One of two seats on a cart's deck for the pedestal of a slewing mast. Datum: the slewing axis, x towards the cart's rear; heights from the ground.

- The deck's top is at 410 mm and the pedestal's underside at 430 mm. This seat must share one plane with a second one about 610 mm further forward.
- The pedestal plate is 20 mm thick, 750 mm wide, and ends at x = 395 mm. Its M16 bolts come down at (270, ±335) and (360, ±232).
- A 12 mm dowel stands up at (260, 160).
- Under these four bolts and the dowel the deck has 22 mm holes, as run-out for tap and reamer. Under the rest of the seat it is closed.
- A servo 110 mm square hangs through the deck at x = 284 mm, and goes in and out with the pedestal.
- Load: up to 11 kN down, with the boom stretched to the rear.
- The deck is welded and not flat. 40 a year.

A welded deck gives no true plane, so the pad brings metal to cut away. It starts as laser-cut S235, 25 mm thick and without holes. Once it is welded on, it is faced to 20 mm, in one plane with the other seat.

Threads and dowel hole also come after welding, from a jig, because heat would shift them. The four M16 threads go right through and engage 20 mm, 1.25 times the diameter. The 12 mm dowel hole is reamed. Four M6 threads hold the jig and the mill's clamps, and are cut first. Plain 6.6 mm holes wouldn't do: the deck closes them from below, so an M6 screw would find neither thread nor nut. For the same reason the tap can't run through. The holes are drilled 5 mm wide down to the deck and tapped to 15 mm below the finished face, which leaves the tap 5 mm of run-out.

The pad covers x = 225 to 395 mm and the pedestal's full 750 mm width. A notch 240 mm wide, open to the front, lets the servo pass with 65 mm at each side and 31 mm behind. A 25 mm strip behind the notch keeps the pad in one piece, so both halves are placed together. The seat stays bare when the chassis is painted.

The model, in CadQuery:

```python
"""Rear pad. Here x counts from the cart's middle, so the slewing axis stands at x = -540; z is the height from the ground."""

import cadquery as cq

DECK = 410
PAD_H = 20
SLEW_AT = -540
PEDESTAL = (790, 750)
PEDESTAL_BOLTS = ((270, 335), (360, 232))
PAD_CLAMPS = 315, (180, 290)  # M6 threads for the drilling jig and the mill's clamps, tapped to 15 below the finished face
SIDES = (-1, 1)

PEDESTAL_HOLES = [(x, side * y) for x, y in PEDESTAL_BOLTS for side in SIDES]
PEDESTAL_DOWELS = [(260, 160)]  # about the slewing axis
CLAMP_HOLES = [(PAD_CLAMPS[0], side * y) for y in PAD_CLAMPS[1] for side in SIDES]

slewing_axis = cq.Workplane("XY", origin=(SLEW_AT, 0, DECK))

notch = (
    slewing_axis.center(250, 0)
    .rect(240, 240)
    .extrude(PAD_H)
    .edges("|Z")
    .fillet(20)
)

# Threads are drawn at their major diameter.
result = (
    slewing_axis.moveTo((225 + PEDESTAL[0] / 2) / 2, 0)
    .rect(PEDESTAL[0] / 2 - 225, PEDESTAL[1])
    .extrude(PAD_H)
    .cut(notch)
    .pushPoints(PEDESTAL_HOLES)
    .circle(16 / 2)
    .cutBlind(PAD_H)
    .pushPoints(PEDESTAL_DOWELS)
    .circle(12 / 2)
    .cutBlind(PAD_H)
    .pushPoints(CLAMP_HOLES)
    .circle(6 / 2)
    .cutBlind(PAD_H)
)
```
